We need 60 rockers a year. Each turns a link's upward pull into the inward swing of one soft finger.

Datum is the main pivot, an M4 screw across two cheeks that stand 28.5 mm apart. The rocker swings from 8° down to 21° up at its inner end. 23 mm inward, level with the pivot, an M3 screw joins it to the link, which is 10 mm thick with an eye 11 mm across and comes from above.

The finger's base bar, 10 mm wide, is pressed against a flat underside 6 mm below the pivot. The contact is 12 mm long, centred 11.5 mm inward. Two M2 screws with nuts on top hold it, 17.5 mm apart across the rocker.

The link pulls with up to 18 N on a lever of 18 mm. The finger must not wobble sideways. Expect splashes of juice.

The rocker bends most at the clamp screws, 11.5 mm from the link's pin: 18 × 11.5 = 207 N mm. A PLA block 24 mm wide and 12 mm high, less two 2.4 mm holes, has a section modulus of about 460 mm³ there, so the stress is 0.45 MPa. Printing is strong enough, and the block turns directly on its steel screw.

The width comes from the clamp screws: 17.5 mm apart leaves about 2 mm of wall outside each 2.4 mm hole. Conical bosses, 1.95 mm high, fill the rest of the gap down to 0.3 mm a side, so only small faces rub and the finger stays upright.

The inner end is a fork with a 12 mm slot, 1 mm wider than the link on each side. Its bottom lies 6.5 mm from the pin, 1 mm clear of the link's eye. That is 16.5 mm inward of the pivot, while the finger's contact reaches to 17.5 mm: a straight bottom leaves the last 1 mm of the bar hanging over the slot, and presses a sharp edge into the soft finger. A chamfer alone leaves 10.6 of the 12 mm bearing. So a 2 mm lip runs out below the link's eye, 1.6 mm clear of it. Its flat reaches 18.1 mm inward, which seats all 12 mm, and its edge has a 0.4 mm chamfer. The lip grows out at 45° and prints without support. I print it on its back so that the finger's seat is a top surface, and drill both cross holes in one jig to keep them parallel.

The part in OpenSCAD (millimetres):

```openscad
// Rocker. The main pivot lies along y through the origin, the fork points to -x.

$fn = 96;
eps = 0.01;

LEAD_IN = 0.4;  // chamfer of mouths and ends that go together
SLOT_W = 28.5;
PIVOT_HOLE = 4.2;
ROCKER_ARM = 23;
ROCKER_END = 6.5;  // beyond each hole
ROCKER_W = 24;
ROCKER_H = 12;
ROCKER_R = 4.5;
FORK_W = 12;
FORK_ROOM = 6.5;  // inner pin to the bottom of the fork
FORK_LIP = 2;  // below the link's eye; it seats the end of the finger's bar
SIDE_PLAY = 0.3;  // between the rocker's bosses and the cheeks
BOSS_D = 6;
PIN_HOLE = 3.2;
CLAMP_X = -ROCKER_ARM / 2;
CLAMP_PITCH = 17.5;
CLAMP_HOLE = 2.4;

boss_h = (SLOT_W - ROCKER_W) / 2 - SIDE_PLAY;
fork = FORK_ROOM - ROCKER_ARM;
under = -ROCKER_H / 2;

// rounded bar from y = 0 to h, its corner radius going from r1 to r2
module bar(h, r1, r2) {
    hull()
        for (x = [-ROCKER_ARM - ROCKER_END + ROCKER_R, ROCKER_END - ROCKER_R],
             z = [-1, 1] * (ROCKER_H / 2 - ROCKER_R))
            translate([x, 0, z])
                rotate([-90, 0, 0])
                    cylinder(h = h, r1 = r1, r2 = r2);
}

module body() {
    inner_w = ROCKER_W - 2 * LEAD_IN;
    hull() {
        translate([0, -ROCKER_W / 2, 0])
            bar(ROCKER_W, ROCKER_R - LEAD_IN, ROCKER_R - LEAD_IN);
        translate([0, -inner_w / 2, 0])
            bar(inner_w, ROCKER_R, ROCKER_R);
    }
}

// the gap between the prongs, with the chamfers around their inner faces
module fork_gap() {
    w = FORK_W + 2 * (LEAD_IN + eps);
    difference() {
        translate([fork - ROCKER_ARM, -w / 2, -ROCKER_H / 2 - 1])
            cube([ROCKER_ARM, w, ROCKER_H + 2]);
        for (side = [0, 1])
            mirror([0, side, 0])
                translate([0, FORK_W / 2, 0])
                    bar(LEAD_IN + 2 * eps, ROCKER_R - LEAD_IN, ROCKER_R + 2 * eps);
    }
}

// the lip grows out at 45 degrees and is let into both prongs
module lip() {
    rotate([90, 0, 0])
        linear_extrude(FORK_W + 4 * LEAD_IN, center = true)
            polygon([
                [fork + 1, under],
                [fork + 1, under + LEAD_IN + FORK_LIP],
                [fork, under + LEAD_IN + FORK_LIP],
                [fork - FORK_LIP, under + LEAD_IN],
                [fork - FORK_LIP + LEAD_IN, under]
            ]);
}

// bosses take up the side play
module bosses() {
    for (side = [0, 1])
        mirror([0, side, 0])
            translate([0, ROCKER_W / 2 - eps, 0])
                rotate([-90, 0, 0])
                    cylinder(h = boss_h + eps, r1 = BOSS_D / 2 + boss_h + eps, r2 = BOSS_D / 2);
}

difference() {
    union() {
        difference() {
            body();
            fork_gap();
        }
        lip();
        bosses();
    }
    rotate([90, 0, 0])
        cylinder(h = SLOT_W, d = PIVOT_HOLE, center = true);
    translate([-ROCKER_ARM, 0, 0])
        rotate([90, 0, 0])
            cylinder(h = SLOT_W, d = PIN_HOLE, center = true);
    for (y = [-1, 1] * CLAMP_PITCH / 2)
        translate([CLAMP_X, y, 0])
            cylinder(h = ROCKER_H + 2, d = CLAMP_HOLE, center = true);
}
```
